This is the fixed half of a folding arm joint on a cargo quadcopter, 800 a year, outdoors. Datum is the joint's face on the tube's axis, x outward, z up. From inboard comes a 30 mm tube that ends at x −22, pegged by M3 screws at x −38; a band clamp of 33.6 mm bore, 8 mm wide, grips the socket's inboard end. The moving half has a tongue 10.8 mm wide, rounded 5 mm about a 5 x 20 mm dowel at x −7, z −13.5, and at the top a key 9.8 mm wide and 3 mm long. It swings down 94.5° and must stop there. A hand collar with an M42 x 1.5 thread from x −21.5 to −13.5, and 39.3 mm bore beyond, pulls the faces shut; a 39 x 2 O-ring under its mouth brakes it. A 15.6 x 8.2 mm plug must pass through. Thrust of 99 N acts 277 mm outboard.

Nearly every interface is round about the tube, so the piece is turned from both ends in 7075-T6, and fork, notch and cable way are milled after. The socket is 35 mm deep with a 1.7 mm wall. At its mouth thrust makes 99 × 0.334 = 33 N m; even if this wall took all of that, it would see about 26 MPa before the slit. A 36 mm boss thickens the wall to 2.9 mm where the pegs are threaded.

The fork is 11 mm wide and its floor, at x −12.5, stops the folded arm. Below the pin the face is cut back at 45° so that the moving half can swing. The dowel presses into a 4.98 mm seat against a shoulder, with a 3 mm hole behind it to drive it out again. The cable way is a 28 mm circle with a flat bottom: the plug passes, and metal stays round the pin. The thread's relief is widened to 2.5 mm to hold the O-ring.

The part in CadQuery (millimetres):

```python
"""Hinge root. The fixed half of the hinge; the floor of its fork stops the folded arm."""

import math

import cadquery as cq

FIT = 0.15  # play of a tube in its socket before the clamp is drawn up; drawn tube is up to 0.1 over size
LEAD_IN = 0.5  # chamfer at the mouth of a bore or fork
TUBE_D = 30
BORE_D = TUBE_D + FIT
SOCKET_D, NOSE_D, WAY_DRILL = 33.5, 39.2, 16
THREAD_D = 42
THREAD_X = (-22, -14)
ROOT_END, ROOT_SEAT, ROOT_FLANGE_D, ROOT_FLANGE_X = -57, -22, 44.5, (-29, -26)
RING_GROOVE_D, RING_GROOVE_X = 39, (THREAD_X[0] - 2.5, THREAD_X[0])  # the thread's relief holds an O-ring, which brakes the collar
PIVOT_X, PIVOT_Z, PIN_D, PIN_L, PIN_SPOT_D, PIN_SPOT_Y, PIN_DRIFT_D = -7, -13.5, 5, 20, 6.5, 10.5, 3
PIN_SEAT = PIN_D - 0.02
TONGUE_W = 11
TONGUE_R = 5
SLOT_FLOOR = -12.5
KEY_W, KEY_L = 10, 3  # a lug at the top of the leaf's face keys it to the root
WAY_R, WAY_CORNER, ROOT_RELIEF_Z = 14, 4.5, PIVOT_Z + 0.5
SLIT_W, SLIT_L, SLIT_SAW_D = 1.5, 22, 40
ROOT_PEG_X = -38
PEG_BOSS_D = 36
PEG_BOSS_W = 8
ROOT_BOSS_X = ROOT_PEG_X - PEG_BOSS_W / 2
ROOT_SOCKET = [(SOCKET_D - 1, ROOT_END), (SOCKET_D, ROOT_END + 0.5), (SOCKET_D, ROOT_BOSS_X - 1.5), (PEG_BOSS_D, ROOT_BOSS_X), (PEG_BOSS_D, ROOT_FLANGE_X[0]),
               (ROOT_FLANGE_D - 1, ROOT_FLANGE_X[0]), (ROOT_FLANGE_D, ROOT_FLANGE_X[0] + 0.5)]
ROOT_NOSE = [(ROOT_FLANGE_D, ROOT_FLANGE_X[1]), (THREAD_D, ROOT_FLANGE_X[1]), (THREAD_D, THREAD_X[1] - 1), (THREAD_D - 2, THREAD_X[1]), (NOSE_D, THREAD_X[1]), (NOSE_D, -0.5), (NOSE_D - 1, 0)]
ROOT_INSIDE = [(BORE_D + 2 * LEAD_IN, ROOT_END), (BORE_D, ROOT_END + LEAD_IN), (BORE_D, ROOT_SEAT), (WAY_DRILL, ROOT_SEAT), (WAY_DRILL, 0)]


def turned(outline):
    """Revolves an outline of (diameter, place along the axis)."""
    return cq.Workplane("XZ").polyline([(s, d / 2) for d, s in outline]).close().revolve(360, (0, 0, 0), (1, 0, 0))


def hole(at, along, d, depth):
    """A flat-bottomed hole from a point along a direction."""
    return cq.Workplane(cq.Plane(origin=at, normal=along)).circle(d / 2).extrude(depth)


def saw_slit(start, along, out, length, depth):
    """The slit of a clamp, as a saw of SLIT_SAW_D leaves it: length along the wall, down to depth from the axis."""
    along, out, r = cq.Vector(*along), cq.Vector(*out), SLIT_SAW_D / 2
    plane = cq.Plane(origin=cq.Vector(*start) + out * (depth + r), xDir=along, normal=along.cross(out))
    travel = slit_travel(length)
    return (
        cq.Workplane(plane)
        .center((travel - r) / 2, 0)
        .slot2D(travel + r + SLIT_SAW_D, SLIT_SAW_D)
        .extrude(SLIT_W / 2, both=True)
    )


def slit_travel(length):
    """Where the saw's centre stops, from the open end."""
    return length - SLIT_SAW_D / 4


SOCKET_SLIT_DEPTH = 12


def cable_way():
    """The opening through the hinge; its flat leaves metal for the knuckle."""
    flat_z = PIVOT_Z + TONGUE_R
    half_flat = math.sqrt(WAY_R**2 - flat_z**2)
    return (
        cq.Workplane("YZ")
        .moveTo(-half_flat, flat_z)
        .threePointArc((0, WAY_R), (half_flat, flat_z))
        .close()
        .extrude(ROOT_SEAT)
        .edges("|X")
        .fillet(WAY_CORNER)
    )


def groove(root, start, end):
    """A groove round the x axis, down to a diameter."""
    return turned([(root, start), (root + 30, start), (root + 30, end), (root, end)])


def fork_and_notch():
    """The root's openings for the leaf's tongue and key: width, depth, and the way that each is open."""
    return ((TONGUE_W, -SLOT_FLOOR, -1), (KEY_W, KEY_L + 0.5, 1))


part = (
    turned(ROOT_SOCKET + ROOT_NOSE + ROOT_INSIDE[::-1])
    .cut(groove(RING_GROOVE_D, *RING_GROOVE_X))
    .cut(cable_way())
)
# the mouth of the cable way
mouth = cq.selectors.BoxSelector((-1, -WAY_R - 1, -WAY_R - 1), (1, WAY_R + 1, WAY_R + 1), boundingbox=True)
part = part.faces(">X").edges(mouth).chamfer(LEAD_IN)

for width, depth, side in fork_and_notch():
    half = [(1, width / 2 + LEAD_IN + 1), (-LEAD_IN, width / 2), (-depth, width / 2)]
    opening = cq.Workplane("XY").polyline(half + [(x, -y) for x, y in half[::-1]]).close().extrude(25 * side)
    part = part.cut(opening)

relief = (  # room for the leaf's face as it swings
    cq.Workplane("XZ")
    .polyline([(1, ROOT_RELIEF_Z + 1), (-7, ROOT_RELIEF_Z - 7), (1, ROOT_RELIEF_Z - 7)])
    .close()
    .extrude(20, both=True)
)

result = (
    part.cut(relief)
    .cut(hole((PIVOT_X, PIN_SPOT_Y, PIVOT_Z), (0, 1, 0), PIN_SPOT_D, 20))
    .cut(hole((PIVOT_X, -PIN_L / 2, PIVOT_Z), (0, 1, 0), PIN_SEAT, 30))
    .cut(hole((PIVOT_X, 0, PIVOT_Z), (0, -1, 0), PIN_DRIFT_D, 20))
    .cut(saw_slit((ROOT_END, 0, 0), (1, 0, 0), (0, 0, -1), SLIT_L, SOCKET_SLIT_DEPTH))
    .cut(hole((ROOT_PEG_X, -20, 0), (0, 1, 0), 3, 40))
)
```
